- Job: keeps a rod wiper from dropping out of the lower end of an upright actuator.
- Datum: the rod's axis.
- The rod is 40 mm in diameter and slides through at up to 400 mm/s.
- The wiper lies in the 90 x 90 mm end plate directly above, flush with its underside. Its flexible lip, 39.2 mm inside and 41.5 mm outside before the rod goes in, is spread by the rod to as much as 42.3 mm outside and must stay free. Its heel, from 44.5 to 48 mm diameter, must be held.
- Four M5 screws come up through the end plate into the block above it, on a 64 x 40 mm rectangle.
- Load: the wiper's drag only.
- Seen from outside, close to the floor, in household dust.
- 1,200 a year.

A flat plate does this job, so it is laser-cut from 2 mm 5052-H32 and powder-coated black. The wiper's drag is small and the screws clamp the plate against the thicker end plate, so 2 mm is enough.

The bore is the one size that needs care. At 43 mm it clears the rod by 1.5 mm all round and covers the whole heel from 44.5 mm outward. It also clears the lip, which the rod spreads by 0.8 mm, from 41.5 to as much as 42.3 mm, by at least 0.35 mm all round. A 42 mm bore would clear the lip only until the rod goes in; then the lip would rub on up to 0.15 mm of plate all round. A bore of 48 mm would let the wiper fall out; one under 42.3 mm can press on the lip.

The outline repeats the end plate's 90 mm square, with 1 mm corners, so the edges line up. Four 5.5 mm holes pass the M5 screws.

The model, in build123d:

```python
"""Under plate."""

from build123d import *

CLEAR = {2.5: 2.9, 3: 3.4, 4: 4.5, 5: 5.5, 6: 6.6, 8: 9.0}
TUBE_W = 90
TUBE_R = 1
DARK_T = 2
END_SCREW_PITCH = (64, 40)
UNDER_BORE = 43  # clears the wiper's lip, which the rod spreads to 42.3, and covers its heel, from 44.5


def grid(width, length):
    return [(x * width / 2, y * length / 2) for x, y in ((-1, -1), (1, -1), (1, 1), (-1, 1))]


thickness = DARK_T
bore = UNDER_BORE

with BuildPart() as plate:
    with BuildSketch():
        RectangleRounded(TUBE_W, TUBE_W, TUBE_R)
        Circle(bore / 2, mode=Mode.SUBTRACT)
        with Locations(*grid(*END_SCREW_PITCH)):
            Circle(CLEAR[5] / 2, mode=Mode.SUBTRACT)
    extrude(amount=thickness)

result = plate.part
```
